In a model servo this shaft turns the horn. Heights are from the top of the fixed 5.2 mm boss that it stands and runs on; the boss enters it by 3.4 mm, is 5.2 mm across where it enters, and narrows upward by 0.5 deg a side. A 9-tooth pinion (module 0.65, 25 deg, profile shift +0.2) drives it at 11.05 mm centres, from -2.4 to 3.45. Deck ribs lie at -3.65, and the walls are 17.8 mm apart. Above 3.45, a 14.3 mm wheel turns on the pinion's axis. Fixed stops with their inner ends at 5.2 mm radius, also from 3.45 up, must halt it 95 deg either way; their faces lie 1.1 mm beyond the radial lines at that angle, and parallel to them. A bearing of 6 mm bore spans 7.35 to 9.85. The horn needs a 25-tooth, 5.9 mm spline ending at 14.55, and a hole for a 2.6 mm thread-forming screw. A 3 mm sensor shaft with flats 1.8 mm apart reaches 3.2 up the axis and must follow without carrying load. Peak torque is 0.6 N m, with 60 N sideways 2 mm below the tip. 100,000 a year, greased.

Wheel, shaft, spline and stop lug are one acetal moulding, so no joint has to pass 0.6 N m. The spline's 5.4 mm root, less the screw hole, sees 20 MPa of shear.

The centre distance gives 25 teeth, 17.3 mm across, which just clears the walls. The wheel runs on 1 mm below the mesh to brace the teeth. Six pockets from below keep the thick middle from sinking, with spokes 0.9 mm wide between them.

The journal is 5.99 mm, a slip fit in the bearing. A 7.1 mm neck makes the shoulder below it, with 0.15 mm of end play. The spline is smaller than the bearing's bore, so it passes through.

The lug is 2.2 mm wide and reaches 7 mm out, overlapping the stops by 1.8 mm. Inside, four ribs nip the sensor's flats by 0.02 mm, only near the shaft's tip. The rest of the slot is clear, so the shaft can tilt and slide.

The part in build123d (millimetres):

```python
"""Output gear. z = 0 is its underside, 3.4 below the top of the boss it stands on.

Heights named _Z are measured from the case's seam instead, which lies 1.95 below the boss's top.
"""

from math import acos, cos, hypot, pi, radians, sin, sqrt, tan
from build123d import *

RIB_T = 0.9
DRAFT = 0.5  # degrees a side, where no other draft is given
LEAD_IN, FINE_LEAD_IN, INNER_R = 0.3, 0.15, 0.4
HUB_PLAY = 0.06
SLIP_PLAY = 0.01
MESHES = (
    (0.3, 20, 9, 51, 0.45, 0.05, 0.9),
    (0.3, 25, 11, 49, 0.25, 0.04, 1.9),
    (0.5, 25, 9, 27, 0.2, 0.05, 3.6),
    (0.65, 25, 9, 25, 0.2, 0.07, 5.6),
)
FACES = [mesh[-1] for mesh in MESHES]
GEAR_GAP, END_PLAY = 0.25, 0.15
DECK_Z = -4  # top of the gear deck
GEAR_1_Z = DECK_Z + GEAR_GAP
GEAR_2_Z = GEAR_1_Z + FACES[0] + GEAR_GAP
GEAR_3_Z = GEAR_2_Z + FACES[1] + GEAR_GAP
WHEEL_TOP_Z = GEAR_3_Z + FACES[3]
TRAIN_TOP_Z = WHEEL_TOP_Z + GEAR_GAP + FACES[2]
SPLINE_TEETH, SPLINE_D, SPLINE_ROOT_D, SPLINE_TIP_Z = 25, 5.9, 5.4, 16.5  # 25T standard servo spline
SPLINE_LAND, SPLINE_FLANK, SPLINE_CHAMFER = 0.15, 35, 0.2
HORN_HOLE_D, HORN_HOLE_DEPTH = 2.1, 7.5  # pilot for a 2.6 thread-forming horn screw
NECK_D = 7.1  # shoulder for the bearing's inner ring
SKIRT = 1  # the wheel's teeth run on below the mesh, which braces them
OUTPUT_Z = GEAR_3_Z - SKIRT
HUB_BORE_DEPTH = 3.4  # runs and stands on the deck's boss
POCKET_INNER_D, POCKET_OUTER_D, POCKET_DEPTH, SPOKES = 7.8, 10.8, 4.4, 6
KEY_DEPTH, KEY_PLAY, KEY_RIB_D, KEY_RIB_PITCH = 5.4, 0.3, 0.8, 1.6  # slot for the potentiometer's shaft
KEY_NIP = 0.02
KEY_RIB_START = 1.8
LUG_W, LUG_H, LUG_REACH = 2.2, 2.8, 7  # stop lug
BEARING_BORE = 6
BEARING_W = 2.5
BEARING_Z = TRAIN_TOP_Z + 2 * END_PLAY
POT_SHAFT_D = 3
POT_FLATS = 1.8
DECK_BOSS_D = 5.2


def level(z):
    return Plane.XY.offset(z)


def peg(places, d, start, end, draft=DRAFT, mode=Mode.ADD):
    """Round bosses or holes, d across at the height start, narrowing toward the height end."""
    with Locations(*[Plane((x, y, start), z_dir=(0, 0, end - start)) for x, y in places]):
        length, low = abs(end - start), (Align.CENTER, Align.CENTER, Align.MIN)
        if draft:
            Cone(d / 2, d / 2 - length * tan(radians(draft)), length, align=low, mode=mode)
        else:
            Cylinder(d / 2, length, align=low, mode=mode)


def drafted(sketch, amount, angle=DRAFT, end_r=0.0, mode=Mode.ADD):
    """An extrusion along z whose sides lean in by the angle, away from the sketch; end_r rounds its far end."""
    for face in sketch.faces():
        start = Plane(face.center(), z_dir=(0, 0, amount))
        body = Solid.extrude(face, (0, 0, amount))
        body = body.draft([f for f in body.faces() if abs(f.normal_at().Z) < 0.5], start, angle)
        add(body.fillet(end_r, body.edges().group_by(Axis.Z)[-1 if amount > 0 else 0]) if end_r else body, mode=mode)


def rim(part, z, d):
    """The round edges of about that diameter at that height."""
    return [e for e in part.edges().filter_by(GeomType.CIRCLE) if abs(e.arc_center.Z - z) < 0.01 and abs(2 * e.radius - d) < 0.25]


def socket(places, d, start, end, draft=0, lead=LEAD_IN):
    """Holes with a lead-in chamfer at their mouth."""
    peg(places, d, start, end, draft, Mode.SUBTRACT)
    peg(places, d + 2 * lead, start, start + (1.5 if end > start else -1.5) * lead, 45, Mode.SUBTRACT)


def tip_radius(module, teeth, shift):
    return module * (teeth / 2 + 1 + shift)


def tooth_outline(z, module, pressure_angle, teeth, shift, thinning, phase):
    """Involute teeth; one arc, tangent to both flanks, forms each root. At phase 0 a tooth points to +y, at 0.5 a gap."""
    pressure = radians(pressure_angle)
    base, tip = module * teeth / 2 * cos(pressure), tip_radius(module, teeth, shift)
    root = tip - 2.25 * module

    def involute(angle):
        return tan(angle) - angle

    def half_angle(r):
        at_pitch = (pi / 2 + 2 * shift * tan(pressure) - thinning / module) / teeth
        return at_pitch + involute(pressure) - involute(acos(min(base / r, 1)))

    def polar(r, angle):
        return r * cos(angle), r * sin(angle)

    def root_arc(centre):
        """Radius of the circle in a gap that touches both flanks, and the radius on the gear at which it does."""
        gap = pi / teeth - half_angle(centre)
        roll = sqrt(max(centre**2 - base**2, 0)) - base * gap
        if roll > 0:
            return base * gap, hypot(base, roll)
        gap = pi / teeth - half_angle(base)
        return centre * sin(gap), centre * cos(gap)

    arc_r = 0
    for _ in range(30):
        arc_r, foot = root_arc(root + arc_r)
    start = max(base, foot)
    radii = [start + (tip - start) * (k / 4) ** 1.5 for k in range(5)]
    pitch = 2 * pi / teeth
    with BuildSketch(level(z)) as outline:
        with BuildLine():
            for n in range(teeth):
                middle = pi / 2 + (n + phase) * pitch
                for side in (-1, 1):
                    flank = [polar(r, middle + side * half_angle(r)) for r in radii]
                    Spline(flank)
                    if foot < start:
                        Line(polar(foot, middle + side * half_angle(foot)), flank[0])
                ThreePointArc([polar(tip, middle + side * half_angle(tip)) for side in (-1, 0, 1)])
                ThreePointArc(polar(foot, middle + half_angle(foot)), polar(root, middle + pitch / 2), polar(foot, middle + pitch - half_angle(foot)))
        make_face()
    return outline.sketch


def wheel_outline(z, mesh, phase=0.0):
    module, pressure_angle, _, teeth, shift, backlash, _ = MESHES[mesh]
    return tooth_outline(z, module, pressure_angle, teeth, -shift, backlash, phase)


axis = [(0, 0)]
wheel, journal = WHEEL_TOP_Z - OUTPUT_Z, BEARING_Z - END_PLAY - OUTPUT_Z
spline_foot, tip = BEARING_Z + BEARING_W + END_PLAY - OUTPUT_Z, SPLINE_TIP_Z - OUTPUT_Z
with BuildPart() as gear:
    # Spline
    with BuildSketch(level(spline_foot)):
        Circle(SPLINE_ROOT_D / 2)
        with PolarLocations(0, SPLINE_TEETH):
            foot, crest = SPLINE_ROOT_D / 2 - 0.05, SPLINE_D / 2
            flank = SPLINE_LAND / 2 + (crest - foot) * tan(radians(SPLINE_FLANK))
            Polygon((foot, -flank), (crest, -SPLINE_LAND / 2), (crest, SPLINE_LAND / 2), (foot, flank), align=None)
    extrude(amount=tip - spline_foot)
    peg(axis, SPLINE_D + 2 * (tip - spline_foot - SPLINE_CHAMFER), spline_foot, tip, 45, Mode.INTERSECT)

    # Wheel, neck, stop lug, and the journal that slips into the bearing
    extrude(wheel_outline(0, 3), wheel)
    peg(axis, NECK_D, wheel, journal, 1)
    fillet(rim(gear, wheel, NECK_D), INNER_R)
    peg(axis, BEARING_BORE - SLIP_PLAY, journal, spline_foot - LEAD_IN, 0)
    peg(axis, BEARING_BORE - SLIP_PLAY, spline_foot - LEAD_IN, spline_foot, 5)
    with BuildSketch(level(wheel), mode=Mode.PRIVATE) as lug:
        Rectangle(LUG_W, LUG_REACH, align=(Align.CENTER, Align.MIN))
    drafted(lug.sketch, LUG_H)

    # Pockets between the spokes
    with BuildSketch(mode=Mode.PRIVATE) as pockets:
        Circle(POCKET_OUTER_D / 2)
        Circle(POCKET_INNER_D / 2, mode=Mode.SUBTRACT)
        with PolarLocations(POCKET_OUTER_D / 2, SPOKES, 90):
            Rectangle(POCKET_OUTER_D - POCKET_INNER_D / 2, RIB_T, mode=Mode.SUBTRACT)
        fillet(pockets.vertices(), INNER_R + 0.1)
    drafted(pockets.sketch, POCKET_DEPTH, 1, INNER_R, mode=Mode.SUBTRACT)

    # Bore for the deck's boss, and the slot whose four ribs drive the potentiometer by its flats
    socket(axis, DECK_BOSS_D + HUB_PLAY, 0, HUB_BORE_DEPTH, DRAFT)
    rib_start, slot_end = HUB_BORE_DEPTH + KEY_RIB_START, HUB_BORE_DEPTH + KEY_DEPTH
    with BuildSketch(level(HUB_BORE_DEPTH), mode=Mode.PRIVATE) as slot:
        Circle(POT_SHAFT_D / 2 + KEY_PLAY)
        Rectangle(POT_FLATS + KEY_PLAY, 2 * POT_SHAFT_D, mode=Mode.INTERSECT)
    drafted(slot.sketch, KEY_DEPTH, mode=Mode.SUBTRACT)
    ribs = [(x * (POT_FLATS - KEY_NIP + KEY_RIB_D) / 2, y * KEY_RIB_PITCH / 2) for x in (-1, 1) for y in (-1, 1)]
    peg(ribs, KEY_RIB_D, rib_start, slot_end, 0)
    peg(ribs, KEY_RIB_D, rib_start, rib_start - 2 * LEAD_IN, 20)  # lead-in

    socket(axis, HORN_HOLE_D + 0.1, tip, tip - HORN_HOLE_DEPTH, DRAFT, lead=FINE_LEAD_IN)

result = gear.part
```
